Background: a 5 m column rides on a carriage made of two parallel girders. The deck joins the girders and is what the column's base bolts down to. Datum: the centre of the deck, at the girders' top.

- Girders: 100 mm wide, from 200 to 300 mm to each side, running along the travel. Cover screws stand in them at 275 mm and must stay free.
- Column base: a 25 mm plate, 510 x 700 mm, with four 17.5 mm holes at ±160 mm across and ±310 mm along. M16 x 45 bolts come from above; nobody can hold a nut below.
- Cables rise through the middle, by an opening of 180 x 300 mm in the base.
- Load: 10.4 kN down, and an overturning moment along the travel of 4 kN m in a normal stop, 11 kN m if the brakes alone stop it.
- Outdoor use. 40 a year.

With no access for nuts, the deck has to hold the threads itself, and that sets its thickness. The bolts reach 20 mm past the base plate, so I make the deck 20 mm thick: 1.25 diameters of M16 thread in S355.

The same thickness deals with bending. In the worst stop, 11 kN m over 620 mm and two bolts pulls 8.9 kN on each. The bolts stand 40 mm inside the girders; with 100 mm of plate at work that is 53 MPa. A 10 mm plate would see four times as much and have half the thread.

The outline is 510 x 700 mm, like the base. It laps 55 mm on to each girder for the welds and ends 20 mm short of the cover screws' axes. The 180 x 300 mm window matches the base's opening, with 30 mm corner radii. It is laser-cut, tapped, welded on and painted.

CAD program (FreeCAD, mm):

```python
"""Deck."""

import FreeCAD as App
import Part
from FreeCAD import Vector

DECK_HALF = (255, 350)
DECK_T = 20
DECK_BOLT = (160, 310)
DECK_WINDOW = (90, 150)


def patch(x0, x1, y0, y1, r, t):
    box = Part.makeBox(x1 - x0, y1 - y0, t, Vector(x0, y0, 0))
    upright = [e for e in box.Edges if e.BoundBox.ZLength > t / 2]
    return box.makeFillet(r, upright)


def holes(points, d, t):
    return [Part.makeCylinder(d / 2, t, Vector(x, y, 0)) for x, y in points]


def corners(x, y, about=(0, 0)):
    return [(about[0] + i * x, about[1] + j * y) for i in (-1, 1) for j in (-1, 1)]


t = DECK_T
bolt = 16

deck = patch(-DECK_HALF[0], DECK_HALF[0], -DECK_HALF[1], DECK_HALF[1], 25, t)
window = patch(-DECK_WINDOW[0], DECK_WINDOW[0], -DECK_WINDOW[1], DECK_WINDOW[1], 30, t)

result = deck.cut([window] + holes(corners(*DECK_BOLT), bolt, t))
Part.show(result)
```
